- Iron core of a 7.5 kW, two-pole motor on 400 V, 50 Hz, wired in delta.
- Datum: its front face and the axis. It may be 180 mm long.
- Outside: an aluminium frame, bored 160 mm, is heated and shrunk over it. A 4 mm pin on top, 94 mm behind the datum, reaches 3 mm inside that bore, and must stop the core from turning when the frame is hot.
- Inside: a rotor 85.1 mm across needs 0.3 to 0.5 mm of air all round.
- Winding: four coils a phase, twelve in all, 42 turns each; a turn is three wires of 0.8 mm, laid in from the inside. 168 turns a phase.
- Torque 27 N m.
- It is varnished together with the winding.
- We build 5,000 motors a year.

Alternating flux calls for thin sheet, so I stamp 0.5 mm electrical steel and interlock it in the die. Twelve coils have 24 sides, one to a slot.

The flux is 400 / (4.44 × 50 × 168 × 0.96) = 0.011 Wb. The slots widen outward so that the teeth stay parallel, 4.75 mm wide, and carry about 1.7 T at the peak. Behind the slots 18.5 mm of iron also carries about 1.7 T, apart from the notch. A slot has about 142 mm², and its copper 63 mm², so under half is filled and the wires go in without force. They enter through a 2.8 mm opening.

The bore is 86 mm, for 0.45 mm of air. Outside it measures 160.18, for the shrink fit. A notch 4.6 wide and 3.5 deep runs the full length; it clears the pin's end and needs no drilling.

The part in FreeCAD (millimetres):

```python
"""Stator core."""

from math import cos, radians, sin

import FreeCAD as App
import Part
from FreeCAD import Vector

BORE_R = 80
NOTCH_W = 4.6
NOTCH_DEPTH = 3.5
STACK_L = 180
STATOR_BORE_R = 43
STATOR_SHRINK = 0.18
SLOTS = 24
SLOT_AT = 56.5
SLOT_R = 5
SLOT_FLANK = 11.5

ORIGIN = Vector(0, 0, 0)
Z_AXIS = Vector(0, 0, 1)


def polar(r, angle):
    return r * cos(radians(angle)), r * sin(radians(angle))


def stator_slot(inset, flank=SLOT_FLANK):
    """A round-bottomed slot between parallel teeth."""
    r, lean = SLOT_R - inset, 180 / SLOTS
    x, y = polar(r, 90 + lean)
    run, drop = polar(flank, lean)
    start = Vector(SLOT_AT + x, -y, 0)
    end = Vector(SLOT_AT + x, y, 0)
    arc = Part.Arc(start, Vector(SLOT_AT + r, 0, 0), end).toShape()
    sides = Part.makePolygon([
        end,
        Vector(SLOT_AT + x - run, y - drop, 0),
        Vector(SLOT_AT + x - run, drop - y, 0),
        start,
    ])
    return Part.Face(Part.Wire([arc] + sides.Edges))


# The cylinder's seam is turned to +Y, where the notch removes it
core = Part.makeCylinder(BORE_R + STATOR_SHRINK / 2, STACK_L)
core.rotate(ORIGIN, Z_AXIS, 90)
core = core.cut(Part.makeCylinder(STATOR_BORE_R, STACK_L))

slot = stator_slot(0).extrude(Vector(0, 0, STACK_L))
opening = Part.makeBox(6, 2.8, STACK_L, Vector(STATOR_BORE_R - 3, -1.4, 0))
slot = slot.fuse(opening).removeSplitter()
core = core.cut([slot.rotated(ORIGIN, Z_AXIS, i * 360 / SLOTS) for i in range(SLOTS)])

notch = Part.makeBox(NOTCH_W, 2 * NOTCH_DEPTH, STACK_L, Vector(-NOTCH_W / 2, BORE_R - NOTCH_DEPTH, 0))
core = core.cut(notch)

result = core.removeSplitter()
Part.show(result)
```
